Bracket that hangs one shoulder drive of a delta robot under its base plate. 900 a year.

Datum: the shoulder axis is z, with z = 0 in the arm's mid-plane; y is up.

- Base plate: underside at y = 65. M10 screws come down at x = ±60, z = 46 and x = ±71, z = 95; 6 mm dowels at x = ±40, z = 46.
- Reducer: flange 118 across, its face at z = 55; pilot 90 across, 12 long, toward the arm; eight M5 screws on a 109 circle, the first at 22.5°. Its 63 mm output reaches through to z = 25.
- Arm: sweeps up to z = 25. A 6 mm setting pin comes from it at x = 50, y = 0.
- Drive cover: its open end, half round with a radius of 79 below the axis, stands at z = 56 and must be held from outside.
- Leaning shafts swing past the rim of the arm-side face; the less material there, the better.
- Loads: 250 Nm peak about the axis; a 10 kg drive with its centre 100 mm behind the flange.

The bracket must take 250 Nm and an overhung drive into a flat plate, with true seats for the reducer. I mill it from 6061 and anodise it.

A wall from z = 34 to 60 carries the reducer in a 90 mm seat 12.5 deep, with a 70 mm eye for the output. The wall alone would give a foot only 26 mm long. Two cheeks, 21 mm thick, stand beside the reducer's flange and lengthen the foot to 76 mm, which lets the rear screws sit at z = 95. The peak torque pulls on one side's two screws with about 250 / 0.12 = 2.1 kN together.

One dowel hole is reamed and the other is a slot that points at it, so the spacing of the dowels can't bind.

Below the axis a recess 5 mm deep leaves a lip of 80 mm inner radius round the cover's end. The arm-side edges are rounded to 20 mm for the passing shafts. A reamed 6 mm hole takes the setting pin.

The part in CadQuery (millimetres):

```python
"""Drive bracket. Carries a main reducer under the plate. The cover's open end rests in its lip."""

import math
import cadquery as cq

SHOULDER_DROP = 90
PLATE_T = 25
LOBE_R = 82
NOTCH_V = 34
BRACKET_TOP = SHOULDER_DROP - PLATE_T
BRACKET_SEAT, BRACKET_LIP, CHEEK_END, CHEEK_X, CHEEK_Y, CHEEK_FOOT = 55, 60, 110, 61, 41, -12
BRACKET_ROUND, BRACKET_EYE, LIP_R, CHEEK_STEP = 20, 70, 80, 63
BRACKET_SCREWS = [(x, 46) for x in (-60, 60)] + [(x, 95) for x in (-71, 71)]
BRACKET_DOWELS, BRACKET_DOWEL_DEPTH = [(-40, 46), (40, 46)], 9
ARM_ZERO, ARM_ZERO_PIN = (50, 0), 6  # a setting pin through the arm's hub, into a blind hole in the bracket, holds the arm at its zero
REDUCER_PILOT = 90
REDUCER_CIRCLE = 54.5
PITCH = {2.5: 0.45, 3: 0.5, 4: 0.7, 5: 0.8, 6: 1, 8: 1.25, 10: 1.5, 12: 1.5, 16: 1.5}  # M12 and M16 are fine threads
TAP_DRILL = {2.5: 2.05, 3: 2.5, 4: 3.3, 5: 4.2, 6: 5, 8: 6.8, 10: 8.5, 12: 10.5, 16: 14.5}
LEAD = 0.5  # lead-in chamfer
SLOT_RUN, SLOT_PLAY = 1, 0.02  # the second dowel stands in a slot that points at the first


def sink(spots, profile):
    """Tools for a hole of (radius, depth) steps at each spot, down from the workplane."""
    points = [(0, -profile[0][1])] + [(r, -d) for r, d in profile]
    if profile[-1][0]:
        points.append((0, -profile[-1][1]))
    tool = cq.Workplane("XZ").polyline(points).close().revolve(360, (0, 0), (0, 1)).val()
    return spots.eachpoint(lambda loc: tool.moved(loc), True)


def plain(d, depth):
    return [(d / 2, 0), (d / 2, depth)]


def seat(d, depth, start=0, lead=LEAD):
    return [(d / 2 + lead, start), (d / 2, start + lead), (d / 2, depth)]


def reamed(d, depth):
    core = d - 0.2
    return [*seat(d, depth), (core / 2, depth), (core / 2, depth + 1), (0, depth + 1 + 0.3 * core)]


def tapped(size, depth):
    core, end = TAP_DRILL[size], depth + round(3 * PITCH[size], 1)
    return [*plain(size, depth), (core / 2, depth), (core / 2, end), (0, end + 0.3 * core)]


top = cq.Workplane(cq.Plane((0, BRACKET_TOP, 0), (1, 0, 0), (0, 1, 0)))
floor = cq.Workplane("XY", origin=(0, 0, BRACKET_SEAT))
under = cq.Workplane(cq.Plane((0, 0, NOTCH_V), (1, 0, 0), (0, 0, -1)))

# horseshoe plate
bracket = (
    cq.Workplane("XY", origin=(0, 0, NOTCH_V))
    .moveTo(-LOBE_R, BRACKET_TOP)
    .lineTo(-LOBE_R, 0)
    .threePointArc((0, -LOBE_R), (LOBE_R, 0))
    .lineTo(LOBE_R, BRACKET_TOP)
    .close()
    .extrude(BRACKET_LIP - NOTCH_V)
    .faces("<Z")
    .edges("not >Y")
    .fillet(BRACKET_ROUND)
)

# cheeks
cheek = (
    cq.Workplane("YZ", origin=(CHEEK_X, 0, 0))
    .polyline([
        (BRACKET_TOP, BRACKET_LIP),
        (BRACKET_TOP, CHEEK_END),
        (CHEEK_Y, CHEEK_END),
        (CHEEK_FOOT, CHEEK_STEP),
        (CHEEK_FOOT, BRACKET_LIP),
    ])
    .close()
    .extrude(LOBE_R - CHEEK_X)
    .edges(cq.selectors.NearestToPointSelector(((CHEEK_X + LOBE_R) / 2, CHEEK_Y, CHEEK_END)))
    .fillet(12)
)
bracket = bracket.union(cheek).union(cheek.mirror("YZ"))

# recess inside the lip and between the cheeks
lip_x = math.sqrt(LIP_R**2 - CHEEK_FOOT**2)
recess = (
    cq.Workplane("XY", origin=(0, 0, BRACKET_SEAT))
    .moveTo(-lip_x, CHEEK_FOOT)
    .threePointArc((0, -LIP_R), (lip_x, CHEEK_FOOT))
    .close()
    .extrude(BRACKET_LIP - BRACKET_SEAT)
    .edges("|Z")
    .fillet(5)
)
channel = (
    cq.Workplane("XY", origin=(0, BRACKET_TOP / 2 - 7, BRACKET_SEAT))
    .rect(2 * CHEEK_X, BRACKET_TOP + 16)
    .extrude(BRACKET_LIP - BRACKET_SEAT)
)
bracket = bracket.cut(recess.union(channel))

# reducer pilot, eye and screws
pilot = [*seat(REDUCER_PILOT, 12.5), (BRACKET_EYE / 2, 12.5), (BRACKET_EYE / 2, BRACKET_SEAT - NOTCH_V)]
bracket = (
    bracket
    .cut(sink(floor.pushPoints([(0, 0)]), pilot))
    .cut(sink(under.pushPoints([(0, 0)]), seat(BRACKET_EYE, 2, lead=1)))
    .cut(sink(floor.polarArray(REDUCER_CIRCLE, 22.5, 360, 8), tapped(5, 12)))
)

# setting pin
bracket = bracket.cut(sink(under.pushPoints([ARM_ZERO]), [*seat(ARM_ZERO_PIN, 8), (2.9, 8), (2.9, 9), (0, 10.7)]))

# screws and dowels in the top
bracket = bracket.cut(sink(top.pushPoints([(x, -v) for x, v in BRACKET_SCREWS]), tapped(10, 19)))
first, second = [(x, -v) for x, v in BRACKET_DOWELS]
bracket = bracket.cut(sink(top.pushPoints([first]), reamed(6, BRACKET_DOWEL_DEPTH)))

# the slot holds a dowel from the sides only, so that its distance from the other locator is free
width = 6 + SLOT_PLAY
dowel_slot = top.pushPoints([second]).slot2D(width + SLOT_RUN, width).extrude(-BRACKET_DOWEL_DEPTH)
bracket = bracket.cut(dowel_slot)

result = bracket
```
